This closes a servo motor's front, carries its main bearing and bolts to the machine. Datum: mounting face, seen from the front, and shaft axis; depths rearward.

- Machine: 90 mm square flange, spigot 80 h7 × 4, four M6 screws with 11 mm washers on a 100 mm circle, on the diagonals, fitted from behind.
- Shaft seal 35 × 7, flush with the spigot.
- Bearing 47 × 14, front at 4.9, fixed both ways; 503 N across, 250 N along. A 27 mm ring turns just ahead of it.
- Housing from 15: bore 84 H7 × 5.3, joint sealed to IP65; corner channels 30 from the axis; M5 threads at (−26, 39.5) and its quarter turns; 4 mm dowel at (23, 39.6), standing out 6.
- Winding: bore 55 from 20.5, outside 77 from 18.5; three 2.4 mm posts, 36.9 out at 30, 150 and 270°, reach forward to 13.9. Rotor from 25.5.

30,000 a year.

Bearing, seal, spigot and register have to share one axis, while the rest only joins them. That suits a die casting in A380 with those faces turned afterwards.

The flange is 10 mm thick. Behind it the corner channels run on, so an M6 head and its washer have room. Cores from the rear and three pockets from the front leave walls of about 3 mm, but less in places: 1.8 mm between each pocket's foot and the bearing seat, 0.8 mm where a small core passes each corner channel and, thinnest, 0.7 mm between each M5 screw's hole and the channel beside it. The last two lie outside the O-ring, so a gap there would let no water into the motor. The three winding posts stand in the cores behind the pockets.

The M5 screws pass through 5.3 mm holes from open notches 6.5 mm deep, so their 5 mm heads stay below the mounting face. The dowel hole is 4.1 mm wide and 7 mm deep. The dowel enters before the 5 mm register does, which sets the angle first.

The bearing rests on a front shoulder. Behind it a groove with a 15° flank takes a bevelled circlip that wedges out the play, with about 4 mm of hub left to back it. An O-ring groove 81.6 mm across in the register seals the joint.

The part in CadQuery (millimetres):

```python
"""Front shield. z = 0 is the mounting face and Z runs forward, so depths are negative; seen from the front, X is to the right and Y up."""

import math
import cadquery as cq

FRAME = 90
CROWN_R = 280
CHANNEL_AT, CHANNEL_SPLAY, CHANNEL_R = 30, 3, 4.5  # room for an ISO 4762 M6 head on an ISO 7092 washer
STOCK = 0.5  # on machined faces of the die castings
LEAD_IN = 0.6
FLANGE_T, FRONT_L, FLANGE_CORNER_R, FLANGE_DRAFT = 10, 15, 2.5, 1.2
SPIGOT_D, SPIGOT_H = 80, 4
MOUNT_PCD, MOUNT_HOLE_D = 100, 7
MOUNT_CORE_D = 7.5  # at the flange's back
POCKET_R, POCKET_W, POCKET_DEPTH, POCKET_COUNT = (25, 37), 21, 11, 3
FRONT_SCREW_AT, FRONT_HOLE_D = (-26, 39.5), 5.3
NOTCH_W, NOTCH_DEPTH = 10.8, 6.5
SEAL = (20, 35, 7)  # DIN 3760 shaft seal: bore, outside, width
SEAL_STOP_D = 32
FRONT_HUB_D, FRONT_HUB_Z = 53.6, -24.7  # leaves the 3.8 of DIN 472 behind the circlip
CORE_OUT_R, SHIELD_WALL, RIB_W, CORE_DRAFT, CAST_R = (27.6, 38.3), 3, 3, 3, 0.7
LOBE_CORE_AT, LOBE_CORE_DEPTH = (23, 39.6), 13
SMALL_CORE_D, SMALL_CORE_DEPTH, SMALL_CORES = 3, 9, [(17.4, 41.2), (41.2, 17.4), (27.3, 35.1)]
REGISTER_D, REGISTER_PLAY, REGISTER_L, REGISTER_BORE = 84, 0.04, 5, 78  # H7/g6
GROOVE_FROM, GROOVE_W, GROOVE_D = 1.5, 2, 81.6
DOWEL_D = 4
DOWEL_OUT = 6
DOWEL_HOLE_D = DOWEL_D + 0.1
DOWEL_CORE_D = 3.8
DOWEL_HOLE_DEPTH = DOWEL_OUT + 1
CAVITY_DRAFT = 1.5
FRONT_BEARING, FRONT_BEARING_Z = (20, 47, 14, 28.6), -4.9  # 6204, locating
FRONT_SEAT_D = FRONT_BEARING[1] + 0.02
BORE_CLIP_T = 1.75
BORE_CLIP_GROOVE_D = 49.8
BORE_CLIP_BEVEL, BORE_CLIP_BEVEL_R = 15, 23  # wedges the circlip against the outer ring
COLLAR_Z = FRONT_BEARING_Z - FRONT_BEARING[2]
DRILL_POINT = 140


def tan(degrees):
    return math.tan(math.radians(degrees))


def polar(radius, degrees):
    return radius * math.cos(math.radians(degrees)), radius * math.sin(math.radians(degrees))


def turn(point, degrees):
    c, s = polar(1, degrees)
    return point[0] * c - point[1] * s, point[0] * s + point[1] * c


def pattern(point, count=4):
    return [turn(point, k * 360 / count) for k in range(count)]


MOUNT_HOLES = pattern(polar(MOUNT_PCD / 2, 45))
FRONT_SCREWS = pattern(FRONT_SCREW_AT)
FRONT_DOWEL = LOBE_CORE_AT


def revolved(points):
    """A closed (radius, z) outline, revolved about Z."""
    return cq.Workplane("XZ").polyline(points).close().revolve(360, (0, 0, 0), (0, 1, 0))


def copies_at(tool, points):
    return cq.Workplane("XY").pushPoints(points).eachpoint(lambda loc: tool.val().moved(loc))


def copies_around(tool, count=4):
    return cq.Workplane("XY").polarArray(0, 0, 360, count).eachpoint(lambda loc: tool.val().moved(loc))


def crowned_square(corner_r, inset=0.0):
    crown_r, centre = CROWN_R - inset, FRAME / 2 - CROWN_R
    middle = centre + crown_r
    corner = (centre + math.sqrt(2 * crown_r**2 - centre**2)) / 2
    outline = (
        cq.Workplane("XY")
        .moveTo(corner, -corner)
        .threePointArc((middle, 0), (corner, corner))
        .threePointArc((0, middle), (-corner, corner))
        .threePointArc((-middle, 0), (-corner, -corner))
        .threePointArc((0, -middle), (corner, -corner))
        .close()
        .val()
    )
    return outline.fillet2D(corner_r - inset, outline.Vertices())


def ring_sector(radii, start, end, corner_r, inset=0.0):
    """A piece of a ring between two straight sides, each given by its direction and its offset from the axis."""
    inner, outer = radii[0] + inset, radii[1] - inset

    def start_angle(radius):
        return start[0] + math.degrees(math.asin((start[1] + inset) / radius))

    def end_angle(radius):
        return end[0] + math.degrees(math.asin((end[1] - inset) / radius))

    outline = (
        cq.Workplane("XY")
        .moveTo(*polar(inner, start_angle(inner)))
        .lineTo(*polar(outer, start_angle(outer)))
        .threePointArc(polar(outer, (start_angle(outer) + end_angle(outer)) / 2), polar(outer, end_angle(outer)))
        .lineTo(*polar(inner, end_angle(inner)))
        .threePointArc(polar(inner, (start_angle(inner) + end_angle(inner)) / 2), polar(inner, start_angle(inner)))
        .close()
        .val()
    )
    return outline.fillet2D(corner_r - inset, outline.Vertices())


def screw_notch(inset=0.0):
    return (
        cq.Workplane("XY")
        .center(FRONT_SCREW_AT[0], FRONT_SCREW_AT[1] + NOTCH_W / 2)
        .slot2D(2 * NOTCH_W - 2 * inset, NOTCH_W - 2 * inset, 90)
        .val()
    )


def corner_channel(inset=0.0, far=FRAME / 2 + 5):
    """Leads a key to a mounting bolt."""
    root = CHANNEL_AT - inset
    wall = root - (far - root) * tan(CHANNEL_SPLAY)
    channel = cq.Workplane("XY").polyline([(root, root), (far, wall), (far, far), (wall, far)]).close()
    return channel.val().fillet2D(CHANNEL_R + inset, channel.vertices("<(1,1,0)").vals())


def drill_point(d):
    return d / 2 / tan(DRILL_POINT / 2)


def blind_hole(d, depth):
    """The room of a drilled hole, from z = 0 upward."""
    return revolved([(0, 0), (d / 2, 0), (d / 2, depth), (0, depth + drill_point(d))])


def frustum(d, z, height, draft, tip_r=0.0):
    """A round boss or core pin that is d across at z and narrows toward z + height."""
    pin = revolved([(0, z), (d / 2, z), (d / 2 - abs(height) * tan(draft), z + height), (0, z + height)])
    if tip_r:
        pin = pin.faces(">Z" if height > 0 else "<Z").edges().fillet(tip_r)
    return pin


def drafted(outline, z, height, draft, tip_r=0.0):
    """A flat outline, drawn for a given inset, raised from z by height (downward if negative), narrowing by the draft; tip_r rounds the narrow end."""
    wide, narrow = outline(0), outline(abs(height) * tan(draft))
    sections = [wide.moved(cq.Location((0, 0, z))), narrow.moved(cq.Location((0, 0, z + height)))]
    prism = cq.Workplane(obj=cq.Solid.makeLoft(sections, True))
    if tip_r:
        prism = prism.faces(">Z" if height > 0 else "<Z").edges().fillet(tip_r)
    return prism


def register_contour(face, way):
    """A shield's joint face and register, from outside in; way is the register's direction along Z."""
    r = (REGISTER_D - REGISTER_PLAY) / 2
    steps = [(FRAME * 0.7, 0), (r, 0), (r, GROOVE_FROM), (GROOVE_D / 2, GROOVE_FROM), (GROOVE_D / 2, GROOVE_FROM + GROOVE_W), (r, GROOVE_FROM + GROOVE_W),
             (r, REGISTER_L - LEAD_IN), (r - LEAD_IN, REGISTER_L), (REGISTER_BORE / 2 - 1, REGISTER_L)]
    return [(radius, face + way * h) for radius, h in steps]


def above(contour, z):
    """The room between an open contour and the height z."""
    return revolved([*contour, (contour[-1][0], z), (contour[0][0], z)])


def inside(contour):
    """The room between a bore's contour and the axis."""
    return revolved([(0, contour[0][1]), *contour, (0, contour[-1][1])])


SEAL_FLOOR = SPIGOT_H - SEAL[2]
SPIGOT_CONTOUR = [(FRAME * 0.7, 0), (SPIGOT_D / 2, 0), (SPIGOT_D / 2, SPIGOT_H - LEAD_IN), (SPIGOT_D / 2 - LEAD_IN, SPIGOT_H)]
SEAL_BORE = [(SEAL[1] / 2 + LEAD_IN / 2, SPIGOT_H), (SEAL[1] / 2, SPIGOT_H - LEAD_IN), (SEAL[1] / 2, SEAL_FLOOR), (SEAL_STOP_D / 2, SEAL_FLOOR)]
FRONT_SEAT = [(FRONT_SEAT_D / 2 + LEAD_IN / 2, FRONT_HUB_Z), (FRONT_SEAT_D / 2, FRONT_HUB_Z + LEAD_IN / 2), (FRONT_SEAT_D / 2, FRONT_BEARING_Z),
              (SEAL_STOP_D / 2, FRONT_BEARING_Z), (SEAL_STOP_D / 2, SEAL_FLOOR)]
BORE_CLIP_RISE = (BORE_CLIP_GROOVE_D / 2 - BORE_CLIP_BEVEL_R) * tan(BORE_CLIP_BEVEL)
BORE_CLIP_GROOVE = [(BORE_CLIP_BEVEL_R, COLLAR_Z - BORE_CLIP_T), (BORE_CLIP_GROOVE_D / 2, COLLAR_Z - BORE_CLIP_T + BORE_CLIP_RISE), (BORE_CLIP_GROOVE_D / 2, COLLAR_Z + LEAD_IN / 2)]
FRONT_PARTING = -FRONT_L - STOCK


def flange_channels():
    """The corner channels run on from the seam to the flange's back."""
    ends = ((-FLANGE_T, 0), (FRONT_PARTING, (-FLANGE_T - FRONT_PARTING) * tan(CAVITY_DRAFT)))
    sections = [corner_channel(inset).moved(cq.Location((0, 0, z))) for z, inset in ends]
    return copies_around(cq.Workplane(obj=cq.Solid.makeLoft(sections, True)))


def front_shield_casting():
    ring_end, hub_end = -FRONT_L - REGISTER_L - STOCK, FRONT_HUB_Z - STOCK
    pocket_sides = (-90, -POCKET_W / 2), (-90, POCKET_W / 2)
    # between the pockets, each divided by a rib
    wall_at = POCKET_W / 2 + SHIELD_WALL - 0.5
    core_out_sides = [
        ((-90, wall_at), (-30, -RIB_W / 2)),
        ((-30, RIB_W / 2), (30, -wall_at)),
    ]

    def flange(inset):
        return crowned_square(FLANGE_CORNER_R, inset)

    def pocket(inset):
        return ring_sector(POCKET_R, *pocket_sides, 1.4, inset)

    def shallow_core(inset):  # behind the pockets
        return ring_sector(CORE_OUT_R, *pocket_sides, 1.8, inset)

    casting = (
        drafted(flange, FRONT_PARTING, STOCK - FRONT_PARTING, FLANGE_DRAFT)
        .cut(flange_channels())
        .union(frustum(SPIGOT_D + 2 * STOCK + 0.2, STOCK, SPIGOT_H - STOCK, 2))
        .union(revolved([(REGISTER_BORE / 2 - 0.3, FRONT_PARTING), (REGISTER_D / 2 + STOCK + 0.2, FRONT_PARTING),
                         (REGISTER_D / 2 + STOCK, ring_end), (REGISTER_BORE / 2, ring_end)]))
        .union(frustum(FRONT_HUB_D + 0.7, FRONT_PARTING, hub_end - FRONT_PARTING, 2))
    )

    casting = casting.cut(copies_around(drafted(pocket, SPIGOT_H, -POCKET_DEPTH, 2, CAST_R), POCKET_COUNT))
    reach = POCKET_R[1] + 1
    pocket_mouths = cq.selectors.BoxSelector((-reach, -reach, SPIGOT_H - 0.1), (reach, reach, SPIGOT_H + 0.1), boundingbox=True)
    casting = casting.edges(pocket_mouths).fillet(CAST_R)

    for sides in core_out_sides:
        core = drafted(lambda inset: ring_sector(CORE_OUT_R, *sides, 1.8, inset),
                       FRONT_PARTING, SPIGOT_H - SHIELD_WALL - FRONT_PARTING, CORE_DRAFT, CAST_R)
        casting = casting.cut(copies_around(core, POCKET_COUNT))
    core = drafted(shallow_core, FRONT_PARTING, SPIGOT_H - POCKET_DEPTH - SHIELD_WALL - FRONT_PARTING, 4, CAST_R)
    casting = casting.cut(copies_around(core, POCKET_COUNT))
    casting = casting.cut(copies_around(drafted(screw_notch, STOCK, -NOTCH_DEPTH - STOCK, 2)))

    # the lobes are cored from the seam; one core hole is opened for the dowel
    casting = casting.cut(copies_at(frustum(DOWEL_CORE_D, FRONT_PARTING, LOBE_CORE_DEPTH, 2, CAST_R), pattern(LOBE_CORE_AT)))
    small_cores = [at for core_at in SMALL_CORES for at in pattern(core_at)]
    casting = casting.cut(copies_at(frustum(SMALL_CORE_D, FRONT_PARTING, SMALL_CORE_DEPTH, CORE_DRAFT, CAST_R), small_cores))

    # cored bore, mounting holes and screw holes
    seal_r, stop_r, seat_r = SEAL[1] / 2 - STOCK, SEAL_STOP_D / 2 - STOCK, FRONT_SEAT_D / 2 - STOCK
    return (
        casting
        .cut(inside([(seal_r + 0.2, SPIGOT_H), (seal_r - 0.2, SEAL_FLOOR + STOCK), (stop_r + 0.1, SEAL_FLOOR + STOCK), (stop_r - 0.1, FRONT_BEARING_Z - STOCK),
                     (seat_r - 0.4, FRONT_BEARING_Z - STOCK), (seat_r + 0.3, hub_end)]))
        .cut(copies_at(frustum(MOUNT_CORE_D, -FLANGE_T, FLANGE_T + STOCK, 2), MOUNT_HOLES))
        .cut(copies_at(frustum(FRONT_HOLE_D - 0.5, -NOTCH_DEPTH, FRONT_PARTING + NOTCH_DEPTH, 2.5), FRONT_SCREWS))
    )


front = cq.Workplane("XY", origin=(0, 0, SPIGOT_H))

shield = (
    front_shield_casting()
    .cut(above(SPIGOT_CONTOUR, SPIGOT_H + 1))
    .cut(above(register_contour(-FRONT_L, -1), FRONT_HUB_Z))
    .cut(inside(SEAL_BORE))
    .cut(inside(FRONT_SEAT))
    .cut(cq.Workplane("XY", origin=(0, 0, FRONT_HUB_Z)).circle(FRONT_HUB_D).extrude(-1))
    .cut(inside(BORE_CLIP_GROOVE))
    .copyWorkplane(front)
    .pushPoints(MOUNT_HOLES)
    .hole(MOUNT_HOLE_D)
    .copyWorkplane(front)
    .pushPoints(FRONT_SCREWS)
    .hole(FRONT_HOLE_D)
    .cut(blind_hole(DOWEL_HOLE_D, DOWEL_HOLE_DEPTH).translate((*FRONT_DOWEL, -FRONT_L)))
)

result = shield
```
